A drone's spray nozzle is a vertical tube with an electric motor inside, and its upper end needs a closure that also hangs it up. Build rate: 6,000 closures a year.

Datum: the tube's upper end face, on its axis, z up. The tube is 50 mm outside, with a smooth seat of 44.5 mm bore down to z = -15. Two M3 screws come through its wall along y at z = -4. Above, four rubber mounts stand with their lower faces at z = 6 and their M3 studs, 5 mm long, pointing down at x = ±11, y = ±15.5. The motor's lead leaves on the axis through a sealed plug with an M8 thread, 10 mm long.

The rest of the nozzle weighs about 0.6 kg, so 3 g is 18 N. Nothing here is highly loaded, but pesticide runs down the outside and none may reach the motor.

The load is small; keeping liquid out decides the shape. I turn the part from 6061-T6 bar, since a seal needs a round, smooth groove, and paint only the outside of its head. Spigot, groove and threads are masked: a coat of 0.06 mm would more than fill the spigot's play of 0.05 mm a side.

A spigot, 44.4 mm across and 14 mm long, enters the tube with 0.1 mm of play. Its O-ring, 41 x 2 mm, lies in a groove of 41.3 mm diameter. The gap to the seat is 1.6 mm, so the ring is squeezed by 20%. It sits at z = -10.5, below the two side screws at z = -4, so whatever creeps in along the screws stays outside the seal. On its way in, the squeezed ring passes the tube's two screw holes. Their inner edges must be rounded and the ring greased before assembly, or the holes may nick it and let liquid through to the motor.

The head is 50 mm wide, flush with the tube, and 6 mm high to meet the mounts. Their four M3 threads are blind, 6.5 mm deep, and open no path inward. Only the axis is open: a 6.8 mm bore, threaded M8 for the top 12 mm, which the sealed plug closes.

CAD program (OpenSCAD, mm):

```openscad
// Nozzle top.

$fn = 96;

DAMPER_AT = [11, 15.5];
STALK_D = 50;
STALK_SEAT = 44.5;
STALK_SCREW = 4;
PLUG_L = 14;
PLUG_PLAY = 0.1;
PLUG_HEAD = 6;
RING_AT = 10.5;
RING_GROOVE = [41.3, 2.65];
PITCH = 0.5;  // M3
eps = 0.01;

// Drilled hole with its point, going up from the origin; thread at the major diameter.
module tapped(size, depth) {
    r = (size - PITCH) / 2;
    drilled = depth + 3 * PITCH;
    rotate_extrude()
        polygon([
            [0, -1], [size / 2, -1], [size / 2, depth], [r, depth],
            [r, drilled], [0, drilled + r / tan(59)]
        ]);
}

PLUG_R = (STALK_SEAT - PLUG_PLAY) / 2;

// The spigot that enters the stalk, with its O-ring groove, from the shoulder to the tip.
function plug_profile(way) =
    let (groove = RING_GROOVE[0] / 2,
         a = RING_AT - RING_GROOVE[1] / 2,
         b = RING_AT + RING_GROOVE[1] / 2)
    [for (p = [
        [STALK_D / 2, 0], [PLUG_R, 0], [PLUG_R, a], [groove, a],
        [groove, b], [PLUG_R, b], [PLUG_R, PLUG_L - 0.8], [PLUG_R - 0.8, PLUG_L]
    ]) [p[0], way * p[1]]];

module plug_bores(way) {
    for (side = [1, -1])
        translate([0, side * PLUG_R, way * STALK_SCREW])
            rotate([side * 90, 0, 0])
                tapped(3, 4.5);
}

LEAD_THREAD = 8;
LEAD_CORE = 6.8;
LEAD_DEEP = 12;

module top_bores() {
    plug_bores(-1);
    for (x = [-1, 1], y = [-1, 1])
        translate([x * DAMPER_AT[0], y * DAMPER_AT[1], PLUG_HEAD])
            rotate([180, 0, 0])
                tapped(3, 6.5);
}

module top() {
    difference() {
        rotate_extrude()
            polygon(concat(
                [[LEAD_CORE / 2, PLUG_HEAD],
                 [STALK_D / 2 - 0.5, PLUG_HEAD],
                 [STALK_D / 2, PLUG_HEAD - 0.5]],
                plug_profile(-1),
                [[LEAD_CORE / 2, -PLUG_L]]
            ));
        translate([0, 0, PLUG_HEAD - LEAD_DEEP])
            cylinder(d = LEAD_THREAD, h = LEAD_DEEP + eps);
        top_bores();
    }
}

top();
```
